- Cushions one folding arm of a standing desk converter as it comes to rest, and carries it there.
- Datum: the flat steel base rail it stands on (z = 0), and the middle of the contact (x = 0, front positive).
- Folded, the arm's lower edge is 20.7 mm above the rail at x = 0 and falls toward the front by 5.9 degrees. The edge is 14 mm wide; its outboard 2 mm is rounded, and the rest rises outboard by 3 degrees.
- A plastic cover surrounds the place. Its slot is 20.6 mm wide around x = 0 and runs from x = −65 to +189 mm. The arm's middle is 1 mm outboard of the slot's.
- Steady load 155 N, at full desk load. The arm may sink by up to 1.3 mm here.
- Dry office; the arm is painted.
- 10,000 a year (two in each desk).

The arm needs a soft seat that follows its slope. I use EPDM rubber of 70 Shore A, in a block 40 mm long and 18 mm wide. That leaves more than 1 mm to each side of the slot and covers the whole 14 mm edge.

The block is 21 mm high at its middle, so the arriving arm squeezes it by 0.3 mm and cannot rattle. Its top slopes by 6 degrees to match the arm; a level top would take the load on one end.

At 155 N the pressure is 155 / (40 × 12) = 0.32 MPa, which should squeeze the rubber by about 1 mm.

The blocks are cut from an extruded 40 x 18 mm strip. The slope is just an angled cut, so no mould is needed. Contact adhesive holds the flat base on the rail.

CAD program (CadQuery, mm):

```python
"""Down stop. A rubber block in the cover's front slot; the outer arm folds onto its sloping top."""

from math import radians, tan
import cadquery as cq

STOP_L = 40
STOP_W = 18
STOP_H = 21
STOP_SLOPE = 6

fall = STOP_L / 2 * tan(radians(STOP_SLOPE))
result = (
    cq.Workplane("XZ")
    .polyline([(-STOP_L / 2, 0), (STOP_L / 2, 0), (STOP_L / 2, STOP_H - fall), (-STOP_L / 2, STOP_H + fall)])
    .close()
    .extrude(STOP_W / 2, both=True)
)
```
